- Backs up the spring that presses a fuse cutout's contact arm down, and stops the arm's upward travel.
- All sizes are from the arm's pivot pin (7.9 mm), along the arm.
- Terminal: a fork 29.4 mm wide round the pin. Its flat top is 17 mm above the pin, runs from 54 mm behind it to 4 mm ahead, and has an M6 thread 43 mm behind it. A shoulder 35 mm wide starts 12.5 mm behind the pin.
- Spring: 19 mm outside, centred 37 mm ahead, its upper end 17 mm above the pin. An M6 screw runs down through it.
- Arm: 29 mm wide near the spring. Its top is 11 mm above the pin at 80 mm ahead. It must stop after lifting 3.1°.
- A 14 mm round boss on the arm, 57 mm ahead and 2 mm above the pin, sticks out 18 mm from the middle and lifts with it.
- Spring force: up to 650 N at full lift.
- Outdoors for decades; 20,000 a year.

The spring pushes up ahead of the pin, so the hood works as a lever held down by the pin and resting on the terminal behind. A channel of 2.5 mm sheet is stiff enough for that, and one stamped strip gives all of it. S235 bends cold to an inside radius of one thickness.

The channel ends 12 mm behind the pin. To carry the lever on to the screw at 43 mm, the flat tab would have to take 650 × 37 / 43 = 560 N at 31 mm from the channel, or about 760 MPa. It gives before that, and the channel's rear edge rests on the terminal. With 650 N at 37 mm and the rear support at 12 mm, the pin holds 650 × 49 / 12 = 2.7 kN. On two sides 2.5 mm thick that is about 67 MPa of bearing pressure, well below the 235 MPa at which the steel yields. The sides are 29 mm deep just ahead of the pin and taper towards the spring, as the bending moment does.

Further forward they end 12.5 mm above the pin. The arm's boss rises to 12.1 mm at full lift and would strike anything lower.

The front edge is bent down 15° into a short nose, which meets the arm's top at 3.1°. The pin holes are 8.2 mm and the two screw holes 6.6 mm.

The model, in OpenSCAD:

```openscad
// Hood.

$fn = 96;

SPRING_X = 37;
HOOD_T = 2.5;
HOOD_W = 30;  // inside
HOOD_Z = 17;
TAB_W = 22;
TAB_END = -50;
TAB_R = 5;
HOOD_HOLE = 8.2;
HOOD_SIDE = [[-12, 14.5], [-10, -11, 10], [8, -9.5, 15], [41, 2.5, 2], [43, 12.5, 2], [70, 12.5, 1.5], [70, 14.5]];
HOOD_BACK = HOOD_SIDE[0][0];
NOSE_X = 73;
NOSE_L = 6;
NOSE_BEND = 15;
STACK_X = -43;
M6_CLEAR = 6.6;

t = HOOD_T;
end = HOOD_SIDE[len(HOOD_SIDE) - 1][0];
bend_z = HOOD_Z - t;
eps = 0.01;

function unit(v) = v / norm(v);

// Points of the arc that rounds corner p between its neighbours a and b.
function arc(a, p, b, r, steps = 24) =
    let (
        u = unit(a - p),
        v = unit(b - p),
        half = acos(u * v) / 2,
        c = p + unit(u + v) * r / sin(half),
        from = p + u * r / tan(half) - c,
        start = atan2(from[1], from[0]),
        sweep = sign(cross(p - a, b - p)) * (180 - 2 * half)
    )
    [for (i = [0:steps]) c + r * [cos(start + sweep * i / steps), sin(start + sweep * i / steps)]];

function xy(c) = [c[0], c[1]];

// An outline through corners (x, z), or (x, z, radius).
function profile(corners) =
    let (n = len(corners))
    [for (i = [0:n - 1])
        each len(corners[i]) == 3
            ? arc(xy(corners[(i + n - 1) % n]), xy(corners[i]), xy(corners[(i + 1) % n]), corners[i][2])
            : [corners[i]]];

// Extrudes a side profile evenly about the middle plane.
module across(points, width) {
    rotate([90, 0, 0])
        linear_extrude(width, center = true)
            polygon(points);
}

module rectangle_rounded(w, h, r) {
    offset(r = r)
        square([w - 2 * r, h - 2 * r], center = true);
}

module shell() {
    intersection() {
        translate([HOOD_BACK - 1, 0, HOOD_Z - 20])
            rotate([90, 0, 90])
                linear_extrude(end - HOOD_BACK + 2)
                    difference() {
                        rectangle_rounded(HOOD_W + 2 * t, 40 + 2 * t, 2 * t);
                        rectangle_rounded(HOOD_W, 40, t);
                    }
        across(profile(concat(HOOD_SIDE, [[end, 30], [HOOD_BACK, 30]])), 50);
    }
}

// A point of the nose: r from the bend's axis, turned by a, then l straight on.
function bent(r, a, l = 0) =
    [NOSE_X + r * sin(a) + l * cos(a), bend_z + r * cos(a) - l * sin(a)];

// Cuts the two corners of a strip that ends at x = 0 and lies on z = 0.
module round_end() {
    for (side = [0, 1])
        mirror([0, side, 0])
            translate([-TAB_R, TAB_W / 2 - TAB_R, -eps])
                linear_extrude(t + 2 * eps)
                    difference() {
                        square(TAB_R + eps);
                        circle(TAB_R);
                    }
}

// The flat tab, its bend and the nose, as one strip.
module tab() {
    steps = 8;
    difference() {
        across(concat(
            [[TAB_END, HOOD_Z]],
            [for (i = [0:steps]) bent(t, NOSE_BEND * i / steps)],
            [bent(t, NOSE_BEND, NOSE_L), bent(2 * t, NOSE_BEND, NOSE_L)],
            [for (i = [steps:-1:0]) bent(2 * t, NOSE_BEND * i / steps)],
            [[TAB_END, HOOD_Z + t]]
        ), TAB_W);
        translate([TAB_END, 0, HOOD_Z])
            mirror([1, 0, 0])
                round_end();
        translate([NOSE_X, 0, bend_z])
            rotate([0, NOSE_BEND, 0])
                translate([NOSE_L, 0, t])
                    round_end();
    }
}

module hood() {
    difference() {
        union() {
            shell();
            tab();
        }
        rotate([90, 0, 0])
            cylinder(d = HOOD_HOLE, h = HOOD_W + 2 * t + 2, center = true);
        for (x = [STACK_X, SPRING_X])
            translate([x, 0, HOOD_Z - eps])
                cylinder(d = M6_CLEAR, h = t + 2 * eps);
    }
}

hood();
```
